- The lid of a roof crawler's hull, which also carries its turning spray head, about 0.5 kg.
- Datum: midway between the axles, on the lid's underside; x forward, y left, z up, in mm.
- Hull: a foam seal 14 wide, with its outer edge from x −96 to 101 and y ±75. M3 posts at (−89, ±50), (94, ±50), (−28, ±68) and (34, ±68).
- A ball of 44 radius turns through the lid, centred at x 38, z 12. Below, a rain well presses a ring seal, from 44.5 to 48 radius, against the underside.
- M3 screws from below clamp well and plastic cover at (3, ±38) and (73, ±38), and the cover alone at (−75, 0).
- Grommets for 11 mm holes at (−20, ±13); a 6.35 mm aerial jack at (−40, 30).
- Two radios are stuck on top.
- Rain; 20 a year.

Two seals press on the underside, one from the hull and one from the well, and both need a flat face. A plain laser-cut sheet of 5052-H32, 1.5 mm thick, gives that without folds or welds that could warp it.

The outline is 197 × 150 mm with 5 mm corners, to match the hull's seal. The large opening has to pass the ball. At the sheet's upper face the ball's radius is √(44² − 10.5²) = 42.7 mm, so a hole of 44.5 mm radius leaves 1.8 mm. It is also flush with the seal's inner edge, which leaves no ledge for water to stand on. Ahead of the opening 18.5 mm of sheet remains, enough for the 14 mm seal.

Clamping well and cover through the same four 3.4 mm holes makes a sandwich, which stiffens the sheet where the turning head loads it. All thirteen screw holes are plain, with no threads in thin sheet.

CAD program (build123d, mm):

```python
"""Deck."""

from build123d import *

CLEAR = {2: 2.4, 3: 3.4, 4: 4.5, 5: 5.5, 8: 8.4}  # clearance holes
RIGHT, LEFT = -1, 1
SIDES = (RIGHT, LEFT)
SHEET_T = 1.5
DECK_BAND = 14
DECK_X, DECK_W, DECK_R = (-96, 101), 150, 5
DECK_SCREWS = [*((x, s * 50) for x in (DECK_X[0] + DECK_BAND / 2, DECK_X[1] - DECK_BAND / 2) for s in SIDES),
               *((x, s * (DECK_W - DECK_BAND) / 2) for x in (-28, 34) for s in SIDES)]
SMA_HOLE = 6.5
RADIO_Y = 13
GROMMET_X = -20
GROMMET_HOLE = 11
DECK_JACK_AT = (-40, 30)
PAN_X = 38
COVER_TAIL_SCREW = (-75, 0)
WELL_SCREWS = [(x * 35, y * 38) for x in (-1, 1) for y in (-1, 1)]
COVER_SCREWS = [*((PAN_X + x, y) for x, y in WELL_SCREWS), COVER_TAIL_SCREW]
MOUTH_R = 44.5  # the opening in the deck, and the inner edge of the well's ring seal


def deck_outline(inset=0):
    with BuildSketch() as sketch:
        with Locations((sum(DECK_X) / 2, 0)):
            RectangleRounded(DECK_X[1] - DECK_X[0] - 2 * inset, DECK_W - 2 * inset, DECK_R)
    return sketch.sketch


with BuildPart() as deck:
    extrude(deck_outline(), SHEET_T)
    with Locations((PAN_X, 0)):
        Hole(MOUTH_R)
    with Locations(*COVER_SCREWS, *DECK_SCREWS):
        Hole(CLEAR[3] / 2)
    with Locations(*[(GROMMET_X, s * RADIO_Y) for s in SIDES]):
        Hole(GROMMET_HOLE / 2)
    with Locations(DECK_JACK_AT):
        Hole(SMA_HOLE / 2)

result = deck.part
```
